The main cord of a prosthetic hand stretches with use. Its fixed end needs a small anchor that a screw can draw down by 5 mm, with the hand closed up.

The anchor lives in a square pocket in the palm, 6.6 mm wide, that stands on a steel plate. Heights are from the plate's inner face, and the pocket's free height is 21.3 mm. An M3 screw, held by its head in the plate, stands 9.1 mm up in the pocket's middle and is turned from outside. The cord, a 1.6 mm braid, comes down to the same line from above, but leans from it by about 16° with the hand open and up to 28° with it shut. It ends in the anchor with a knot. It pulls with up to 270 N. The anchor starts 5 mm above the plate and may end on it. It mustn't turn with the screw or chafe the cord.

A square block can't turn in a square pocket, so the guide costs nothing. I saw 6 mm square bar in 6061-T6 to 16 mm; with 5 mm of travel under it that fills the free height but for 0.3 mm.

Everything else is drilled on the screw's line. From below it is tapped M3 for 9.8 mm. The screw holds 4.1 mm of thread at the start, and its 9.1 mm still fits when the block sits on the plate.

Above the thread a 4.4 mm cross hole takes the knot, and a 2 mm hole leads the cord in from the top, over a mouth rounded to 1 mm. The cross hole leaves two walls of 0.8 × 6 mm: 270 / 9.6 = 28 MPa. The cord's lean adds a side pull of 270 × sin 28° = 127 N on the mouth's round, at most 3.5 mm above the hole's middle. The cord leans about as much across the cross hole as along it, so some 90 N acts each way. Along the hole the walls' section modulus is 2 × 0.8 × 6² / 6 = 9.6 mm³: 90 × 3.5 / 9.6 = 33 MPa. Across it one wall is pulled and the other pressed, 5.2 mm apart: 90 × 3.5 / (5.2 × 4.8) = 13 MPa. Each wall also bends the thin way under its 45 N, most at about 1 mm above and below the hole's middle, where it is 1.04 mm thick: 45 × 1 / (6 × 1.04² / 6) = 42 MPa. That makes 116 MPa at most, half of the 240 MPa at which 6061-T6 yields. Over the knot stands 1.8 mm of roof, sheared at 270 / (2 × 1.8 × 6) = 12.5 MPa.

Tumbling breaks the outer edges, and anodising guards against sweat.

The cord works to and fro over the mouth at up to 28°, and a 0.3 mm chamfer would give it no round to bend on and chafe it. So the mouth has a radius of 1 mm, which leaves 0.8 mm of straight hole above the knot. Tumbling hardly reaches the hole's inner edge, where the knot bears. So the hole is smoothed through to the knot with abrasive cord, drawn out by each end of the cross hole in turn, ahead of anodising.

The model, in CadQuery:

```python
"""Tension block. Tapped from below; the drive cord comes in from above, and its knot lies in the cross hole.
The origin lies in the middle of the block's foot, which starts 5 mm above the plate."""

import cadquery as cq

MOUTH_R = 1  # the leaning cord bends on it; from here to the knot the hole is smoothed with abrasive cord
SCREW_D = 3
KNOT_HOLE_D = 2
BLOCK_W = 6
BLOCK_L = 16
BLOCK_ROOF = 1.8
BLOCK_KNOT_D = 4.4
KNOT_UP = BLOCK_L - BLOCK_ROOF - BLOCK_KNOT_D / 2


knot_room = (
    cq.Workplane("XZ", origin=(0, 0, KNOT_UP))
    .circle(BLOCK_KNOT_D / 2)
    .extrude(BLOCK_W / 2, both=True)
)

block = (
    cq.Workplane("XY")
    .box(BLOCK_W, BLOCK_W, BLOCK_L, centered=(True, True, False))
    .faces("<Z").workplane().hole(SCREW_D, KNOT_UP)
    .cut(knot_room)
    .faces(">Z").workplane().hole(KNOT_HOLE_D, BLOCK_L - KNOT_UP)
    .faces(">Z").edges("%CIRCLE").fillet(MOUTH_R)
)

result = block
```
